Guard posts around a long milling machine stand on a concrete floor. Each is a 60 mm square steel tube, standing on the foot you are to design. Datum: the post's centre.

On the post's outer side a guard panel passes close by, so nothing may reach beyond the post's own face there, 30 mm out. The other side is free for 150 mm. At the aisle, the panel's bottom fold rests on the foot and is held by M6 screws 75 mm to each side of the centre and 12 mm toward the outer face.

Somebody leaning on the guard pushes with 300 N, inward or outward, at up to 1,120 mm above the floor. The floor takes M12 anchors. Swarf and cleaning water reach the foot. 66 a year.

With one side closed off, the foot has to reach backward. It is a 12 mm S235 plate, 190 mm wide, that runs from the post's outer face to 110 mm behind its centre. Laser cutting makes the outline and the two 14 mm anchor holes in one operation. It is painted after welding.

The push gives 300 × 1.12 = 336 N·m. The worse direction tips the post over the long end. The anchors stand 80 mm behind the centre and only 30 mm from that edge, so they share 336/0.03 = 11.2 kN, or 5.6 kN each. That has to be proved in the real floor.

The plate is weakest across the anchor holes: 336,000/((190 − 28) × 12²/6) = 86 MPa, against a yield of 235 MPa.

Two M6 threads go straight through the plate at the panel's screw positions. Twelve millimetres of thread needs no weld nuts. The corners are rounded to 6 mm.

The part in build123d (millimetres):

```python
"""Post foot."""

from collections import namedtuple
from math import radians, sin, tan
from build123d import *

DOWN = (0, 0, -1)
PITCH = {3: 0.5, 4: 0.7, 5: 0.8, 6: 1, 8: 1.25, 10: 1.5, 12: 1.75, 14: 2, 16: 2, 20: 2.5}
POINT = 0.3  # a 118 degree drill's point, in diameters
Bore = namedtuple("Bore", "at way d depth kind blind pitch")


def holes(spots, way, d, depth, kind="drilled", blind=False, pitch=None):
    """Holes that start at spots: drilled, reamed or tapped; or, with a flat floor, sunk or bored."""
    return [Bore(tuple(at), tuple(way), d, depth, kind, blind, pitch or PITCH.get(d)) for at in spots]


def grid(xs, ys, zs):
    return [(x, y, z) for x in xs for y in ys for z in zs]


def pair(half, about=0):
    return (about - half, about + half)


POST = 60
FOOT_T = 12
FOOT_SCREWS = grid(pair(75), [-12], [FOOT_T / 2])
POST_FOOT_HOLES = holes(FOOT_SCREWS, DOWN, 6, FOOT_T, "tapped")


def outline(points, plane=Plane.XY):
    """Sketch of a closed outline; a third number rounds that corner."""
    corners = []
    for before, p, after in zip(points[-1:] + points[:-1], points, points[1:] + points[:1]):
        here, r = Vector(p[:2]), p[2] if len(p) > 2 else 0
        a, b = ((Vector(q[:2]) - here).normalized() for q in (before, after))
        half = radians(a.get_angle(b)) / 2
        corners.append([here + a * (r / tan(half)), here + (a + b).normalized() * (r / sin(half) - r), here + b * (r / tan(half))] if r else [here])
    with BuildSketch(plane) as sketch:
        with BuildLine():
            for corner, following in zip(corners, corners[1:] + corners[:1]):
                if len(corner) == 3:
                    ThreePointArc(*corner)
                if (following[0] - corner[-1]).length > 1e-5:
                    Line(corner[-1], following[0])
        make_face()
    return sketch.sketch


def oblong(xs, ys, r=0):
    return [(xs[0], ys[0], r), (xs[1], ys[0], r), (xs[1], ys[1], r), (xs[0], ys[1], r)]


def pilot_of(bore):
    """Diameter and full depth of the drill that goes before a tap or reamer."""
    if bore.kind == "tapped":
        return round(bore.d - bore.pitch + 0.01, 1), bore.depth + (2 * bore.pitch if bore.blind else 0)
    if bore.kind == "reamed":
        return round(bore.d) - (0.2 if bore.d < 13.2 else 0.5), bore.depth + (1 if bore.blind else 0)
    return bore.d, bore.depth


def drill(bores):
    cuts = []
    for bore in bores:
        d, deep = pilot_of(bore)
        pointed = bore.blind and bore.kind != "reamed"
        floor = [(bore.d / 2, bore.depth), (d / 2, bore.depth), (d / 2, deep), (0, deep + POINT * d)] if pointed else [(bore.d / 2, deep), (0, deep)]
        face = Face(Wire.make_polygon([(r, 0, z) for r, z in dict.fromkeys([(0, 0), (bore.d / 2, 0), *floor])]))
        cuts.append(Plane(bore.at, z_dir=bore.way) * Solid.revolve(face, 360, Axis.Z))
    add(cuts, mode=Mode.SUBTRACT)


def cut_round(spots, d):
    """Round holes right through a flat plate."""
    with Locations(*[tuple(p)[:2] for p in spots]):
        Cylinder(d / 2, 200, mode=Mode.SUBTRACT)


with BuildPart() as foot:
    extrude(outline(oblong(pair(95), (-POST / 2, 110), 6)), FOOT_T / 2, both=True)
    cut_round(grid(pair(60), [80], [0]), 14)  # floor anchors
    drill(POST_FOOT_HOLES)

result = foot.part
```
